A 55 × 55 mm solar panel of 12 g has to be fixed to the plywood deck of a toy car, by pupils and without liquid glue. Along the car from the deck's middle, the panel covers −12.5 to 42.5 mm. The deck has an opening from 8.5 to 28.5 mm, through which solder joints and leads hang, and a smaller window that ends at −4 mm. One fixing goes on the wood in front of the opening and one behind it, so 40,000 are used a year. The plywood isn't quite flat, a hand may press on the panel with 50 N, and the car is left in the sun.

Double-sided foam tape holds at once, needs no tool and evens out the plywood's waviness, so I cut the pads from a roll with a steel-rule die.

The wood in front of the opening is 12.5 mm deep at its narrowest, and behind it 14 mm lie under the panel. A pad 10 mm wide fits either place, so one shape does for both. At 45 mm long it stays 5 mm inside the panel at each end and doesn't show.

The two pads give 900 mm² of contact. A 50 N hand presses them with only 0.06 MPa, and the panel's own 0.12 N is nothing beside that. Heat from the sun softens such tape, so its hold has to be tested warm.

The foam is 1 mm thick. Corners of 1 mm radius are less likely to lift than sharp ones.

The part in FreeCAD (millimetres):

```python
"""Panel pad."""

import FreeCAD as App
import Part
from FreeCAD import Vector

PAD_L = 45
PAD_W = 10
PAD_T = 1
PAD_R = 1

pad = Part.makeBox(PAD_L, PAD_W, PAD_T, Vector(-PAD_L / 2, -PAD_W / 2, 0))
corners = [
    e for e in pad.Edges
    if e.BoundBox.ZLength > PAD_T / 2
]
pad = pad.makeFillet(PAD_R, corners)

result = pad
Part.show(result)
```
